This is the top finger rest of a flying toy that children hold by its spindle and flick. It stays still while the hub beneath it turns at 2,350 rpm.

Heights are from the toy's base. The hub is 27 mm across and its top is at 35.4 mm, with a bush face at 35.5. The hub can rise 0.25 mm. The steel spindle ends in a collar, 3 mm across from 35.75 to 36.85, and above it a knurled head, 3.8 mm across up to 37.75. The collar's underside is a running face and must stay bare.

The cap must never come off or turn on the spindle. It takes a pinch of 50 N, up to 6.3 mm off centre, without touching the hub. The motor's cooling air is drawn in from above through this piece. Keep the toy under 45 mm high. Yearly need: 500,000.

Because the cap must never leave the spindle, I mould it round the head in ABS. Plastic fills the 0.4 mm step under the head, and the knurl stops it turning. The 6.2 mm boss starts at 35.85 mm, so the collar's running face stands 0.1 mm clear.

The cap is 25 mm across and tops out at 40 mm. A dish 1.3 mm deep draws the fingertip to the centre, which keeps the pinch close to the spindle. The skirt ends at 36.2 mm, 0.8 mm above the hub, or 0.55 mm when the hub has risen.

Air comes in through three rings of four slots, about 160 mm² in all, with edges rounded 0.2 mm for the skin. The four spokes left between them are 3.1 mm wide. A 1.3 mm rib under each leads an off-centre push to the boss. Whether the skirt stays clear at 50 N must be tested.

The part in CadQuery (millimetres):

```python
"""Upper cap."""

import math
import cadquery as cq

play = 0.1  # margin for picking out the edges on the cap's top
tower_z = 35.4
cap_wall = 0.95
cap_r, cap_z, cap_top_z = 12.5, 36.2, 40
dish_r, dish_depth = 8.4, 1.3
cap_slots, cap_spoke_w, cap_a = ((4.3, 5.8), (6.8, 7.9), (9.1, 11)), 3.1, 20
cap_vent_d, cap_slot_round = 1.0, 0.2
cap_boss_d, cap_rib_t, cap_rib_end_z = 6.2, 1.3, 37.2
spindle_d, spindle_z, spindle_point = 2, 4.0, 0.2
tail_d, tail_l = 1.9, 4.6  # a straight knurl of 12 teeth, thin enough to pass the bushes
collar_d, collar_l, collar_proud = 3, 1.1, 0.1  # its underside is the upper thrust face
head_d, head_l = 3.8, 0.9  # knurled; the upper cap is moulded round it and under it
bush_proud = 0.1
end_float = 0.25  # how far the hub can rise
head_z = tower_z + bush_proud + end_float


def cap_top(r):
    """Height of the upper cap's top at a radius."""
    return cap_top_z - dish_depth * max(1 - (r / dish_r) ** 2, 0)


def on_top(edge):
    """Whether an edge is a slot's rim on the cap's top."""
    x, y, z = edge.positionAt(0.5).toTuple()
    r = math.hypot(x, y)
    return z > cap_top(r) - play and any(inner - play < r < outer + play for inner, outer in cap_slots)


def dish(drop=0.0):
    """Three points on the upper cap's finger dish, from its middle outward."""
    return [(r, cap_top(r) - drop) for r in (0, dish_r / 2, dish_r)]


def spindle_profile():
    """Half section from the tail's end up."""
    tail_r, shank_r, head_r, under_head = tail_d / 2, spindle_d / 2, head_d / 2, head_z - spindle_z
    tail = [(0, 0), (tail_r - spindle_point, 0), (tail_r, spindle_point), (tail_r, tail_l), (shank_r, tail_l + 3 * (shank_r - tail_r))]
    step, top = under_head + collar_l, under_head + collar_l + head_l
    return [*tail, (shank_r, under_head), (collar_d / 2, under_head), (collar_d / 2, step), (head_r, step), (head_r, top - spindle_point), (head_r - spindle_point, top), (0, top)]


def make_spindle():
    return cq.Workplane("XZ").polyline(spindle_profile()).close().revolve(360, (0, 0, 0), (0, 1, 0))


skirt_r, under_z, boss_z = cap_r - cap_wall, cap_top_z - cap_wall, head_z + collar_proud
top_arc, under_arc = dish(), dish(cap_wall)
cap = (
    cq.Workplane("XZ")
    .moveTo(*top_arc[0])
    .threePointArc(top_arc[1], top_arc[2])
    .lineTo(cap_r - 0.04, cap_top_z)
    .lineTo(cap_r, cap_z)
    .lineTo(skirt_r, cap_z)
    .lineTo(skirt_r - 0.04, under_z)
    .lineTo(*under_arc[2])
    .threePointArc(under_arc[1], under_arc[0])
    .close()
    .revolve(360, (0, 0, 0), (0, 1, 0))
)
cap = cap.edges("%CIRCLE").filter(lambda e: abs(e.radius() - (cap_r - 0.04)) < 1e-4).fillet(0.5)
cap = cap.edges("%CIRCLE").filter(lambda e: abs(e.radius() - (skirt_r - 0.04)) < 1e-4).fillet(0.3)

# Ribs under the spokes lead the pinch to the boss
rib = (
    cq.Workplane("XZ")
    .polyline([
        (1, boss_z),
        (cap_boss_d / 2 + 1, boss_z),
        (skirt_r + 0.2, cap_rib_end_z),
        (skirt_r + 0.2, under_z + 0.3),
        (dish_r, under_z + 0.3),
        (1, under_z - dish_depth + 0.3),
    ])
    .close()
    .extrude(cap_rib_t / 2, both=True)
)
for i in range(4):
    cap = cap.union(rib.rotate((0, 0, 0), (0, 0, 1), cap_a + 90 * i))

boss = cq.Workplane("XY", origin=(0, 0, boss_z)).circle(cap_boss_d / 2).extrude(under_z - dish_depth + 0.5 - boss_z)
vent = cq.Workplane("XY", origin=(0, 0, cap_z)).circle(cap_vent_d / 2).extrude(cap_top_z - cap_z)
cap = cap.union(boss).cut(make_spindle().translate((0, 0, spindle_z))).cut(vent)

# Rings parted by the spokes, drawn with the spokes along x and y
slots = cq.Sketch()
for inner, outer in cap_slots[::-1]:
    slots = slots.circle(outer).circle(inner, mode="s")
slots = (
    slots.rect(2 * cap_r, cap_spoke_w, mode="s")
    .rect(cap_spoke_w, 2 * cap_r, mode="s")
    .vertices()
    .fillet(0.25)
    .reset()
)
cap = cap.cut(
    cq.Workplane("XY", origin=(0, 0, cap_z))
    .transformed(rotate=(0, 0, cap_a))
    .placeSketch(slots)
    .extrude(cap_top_z)
)
cap = cap.edges().filter(on_top).fillet(cap_slot_round)

result = cap
```
